- Part: closes the open outer end of a drone's left wing panel, and holds its two thin skins in shape there.
- Datum: the panel's root; stations run outboard.
- Skins: upper and lower, 0.48 mm thick, ending at station 864, where the chord is 66 mm and the section about 15% thick. At station 854 the chord is 78 mm. The trailing edge is straight.
- The wing ends at station 867, with a chord of 63 mm.
- Foam liners inside the skins stop at station 853.7.
- A glass tape lines the leading edge up to station 853.5.
- Loads: air load is slight; knocks in handling and transport are the worst.
- Outdoors, full sun.
- 120 a year.

Thin skins would split at the seam if the tip were knocked, so the cap covers their edges and ties them together from inside. It is solid sintered PA12, which is tough, and so small that a hollow would save little.

- The outer 3 mm continue the wing's section from 66 to 63 mm chord, and take the knocks instead of the skins.
- A plug reaches 10 mm into the panel, up to just short of the liners, and bonds to both skins. It lies 0.65 mm under the outer face: 0.48 mm of skin and 0.17 mm for glue.
- The plug begins 8% of the chord behind the leading edge and ends 16 mm before the trailing edge. So both its ends stay blunt, about 6 mm thick in front and 4.8 mm behind; carried on to the trailing edge, the nylon would thin to nothing.

Printing also follows the taper and camber without a tool.

The part in CadQuery (millimetres):

```python
"""Left tip cap."""

import math
import cadquery as cq

BOND = 0.1  # glue line
SPAN = 3000
CHORD = 230
KINK_Y = 635  # joint of centre wing and outer panel
DIHEDRAL = 3.5
WING_FOIL, TIP_THICKENING = (0.12, 0.03), 0.06  # thickness and camber
EDGE = 0.64  # half the trailing edge
SKIN = 0.48
SKIN_SEAT = SKIN + 0.17  # liners and hard points lie so far under the outer face
PANEL_ROWS = [(0, CHORD), (150, 228), (300, 223), (450, 214), (560, 202), (655, 184), (735, 160), (790, 132), (830, 103), (868, 62)]  # station, chord
PANEL_LENGTH = round((SPAN / 2 - KINK_Y) / math.cos(math.radians(DIHEDRAL)))
PANEL_TIP = PANEL_LENGTH - 3


def blend(rows, u):
    """The row at u, on curves that pass through the given rows and never overshoot them."""
    steps = [b[0] - a[0] for a, b in zip(rows, rows[1:])]
    rates = [[(q - p) / h for p, q in zip(a[1:], b[1:])] for a, b, h in zip(rows, rows[1:], steps)]
    slopes = [rates[0], *([2 * p * q / (p + q) if p * q > 0 else 0 for p, q in zip(a, b)] for a, b in zip(rates, rates[1:])), rates[-1]]
    k = sum(r[0] < u for r in rows[1:-1])
    h, t = steps[k], (u - rows[k][0]) / steps[k]
    return [(1 + 2 * t) * (1 - t) ** 2 * a + t * (1 - t) ** 2 * h * p + t * t * (3 - 2 * t) * b + t * t * (t - 1) * h * q for a, b, p, q in zip(rows[k][1:], rows[k + 1][1:], slopes[k], slopes[k + 1])]


def spread(a, b, count):
    return [a + (b - a) * k / (count - 1) for k in range(count)]


def foil(chord, shape, face, inset=0.0, start=0.0, end=1.0, nose=0.0, count=15):
    """Points of the upper (face 1) or lower (-1) side of a four-digit section, between two fractions of the chord."""
    thick, camber = shape

    def at(t):
        f = t * t
        half = 5 * thick * chord * (0.2969 * t - 0.126 * f - 0.3516 * f**2 + 0.2843 * f**3 - 0.1036 * f**4) + EDGE * t
        return cq.Vector(nose - f * chord, camber * chord * (1 - ((f - 0.4) / (0.4 if f < 0.4 else 0.6)) ** 2) + face * half)

    points = []
    for t in spread(math.sqrt(start), math.sqrt(end), count):
        way = (at(t + 1e-4) - at(t - 1e-4)).normalized()
        points.append(at(t) - cq.Vector(way.y, -way.x) * (face * inset))
    return points


def panel_chord(station):
    return blend(PANEL_ROWS, station)[0]


def wing_side(face, station, inset=0.0, start=0.0, rear=-CHORD):
    """One side of the wing at a station, as far back as x = rear; the trailing edge is straight from tip to tip."""
    chord = panel_chord(station)
    return foil(chord, (WING_FOIL[0] + TIP_THICKENING * (1 - chord / CHORD) ** 2, WING_FOIL[1]), face, inset, start, (chord - CHORD - rear) / chord, chord - CHORD)


def section(station, **how):
    """The closed outline of the wing at a station."""
    upper, lower = (wing_side(face, station, **how) for face in (1, -1))
    return (
        cq.Workplane("XZ", origin=(0, station, 0))
        .spline(upper, parameters=list(range(len(upper))))
        .lineTo(lower[-1].x, lower[-1].y)
        .spline(lower[::-1], parameters=list(range(len(lower))))
        .close()
        .val()
    )


TIP_PLUG = 10

flange = PANEL_TIP + BOND
cap = cq.Solid.makeLoft([section(flange), section(PANEL_LENGTH)])
plug = cq.Solid.makeLoft([section(s, inset=SKIN_SEAT, start=0.08, rear=-214) for s in (flange - TIP_PLUG, flange)])

result = cq.Workplane(obj=cap).union(cq.Workplane(obj=plug))
```
